Inside a sealed survey float a 2.3 kg battery stands upright on a 3 mm aluminium tray. A bar across the top holds it down. I need the piece that keeps it from sliding sideways, one for each long side, so ten a year.

Datum: battery centre, on the tray's top face, with x along the float. The battery is 77 mm wide in x, 181 mm long in y and 165 mm high, on a 3 mm rubber mat. At x = 59 mm the tray has 6.6 mm holes at y = -70, 0 and 70. The outer two take M6 screws into posts below, and the middle one an M6 stud with a nut. The float may be laid on its side in the van. The space is dry.

Stood on end, the float puts the battery's weight, 23 N, on one of these. Even at the top edge of a 45 mm upright that is about 1 N m over 255 mm³, or 4 MPa. Strength decides nothing, so I use 3 mm aluminium sheet, the tray's own gauge, laser-cut and bent once.

Laid on its side, the float puts that weight along the angles, which have no end stops, so the bar's grip must hold it. The bar's two M6 wing nuts, at 0.5 N m each, press with about 800 N, and the mat alone, at a friction of 0.3, then holds about 240 N.

The upright's face stands at x = 39.5 mm, 1 mm off the battery, so the battery drops in from above without jamming. At 45 mm high it holds the lower quarter and leaves the top to the bar.

The foot turns outward to x = 72 mm, so the battery rests on its mat and not on metal. Three 6.6 mm holes match the tray, and the same screws and stud hold both. The inside bend radius is 4 mm, which leaves the foot flat from 46.5 mm, clear of the M6 heads. The angle is 170 mm long, enough to cover the outer screws.

The part in OpenSCAD (millimetres):

```openscad
// Battery angle. Built about the battery's centre.

$fn = 96;
eps = 0.01;

CLEAR_6 = 6.6;  // clearance hole
STUD_X = 59;
BOSS_Y = 70;
PLATE_T = 3;  // sheet thickness
PLATE_R = 4;  // inside bend radius
ANGLE_X = 39.5;
ANGLE_FOOT = 72;
ANGLE_H = 45;
ANGLE_L = 170;

function arc(centre, r, from, to, steps = $fn / 4) =
    [for (i = [0:steps])
        let (a = from + (to - from) * i / steps)
        centre + r * [cos(a), sin(a)]];

// The section of the bent strip: foot along x, web along y.
module bent(thickness, radius) {
    outer = radius + thickness;
    centre = [ANGLE_X + outer, outer];
    polygon(concat(
        [[ANGLE_FOOT, 0]],
        arc(centre, outer, 270, 180),
        [[ANGLE_X, ANGLE_H], [ANGLE_X + thickness, ANGLE_H]],
        arc(centre, radius, 180, 270),
        [[ANGLE_FOOT, thickness]]
    ));
}

module angle() {
    difference() {
        rotate([90, 0, 0])
            linear_extrude(height = ANGLE_L, center = true)
                bent(PLATE_T, PLATE_R);
        for (y = [-BOSS_Y, 0, BOSS_Y])
            translate([STUD_X, y, -eps])
                cylinder(d = CLEAR_6, h = PLATE_T + 2 * eps);
    }
}

angle();
```
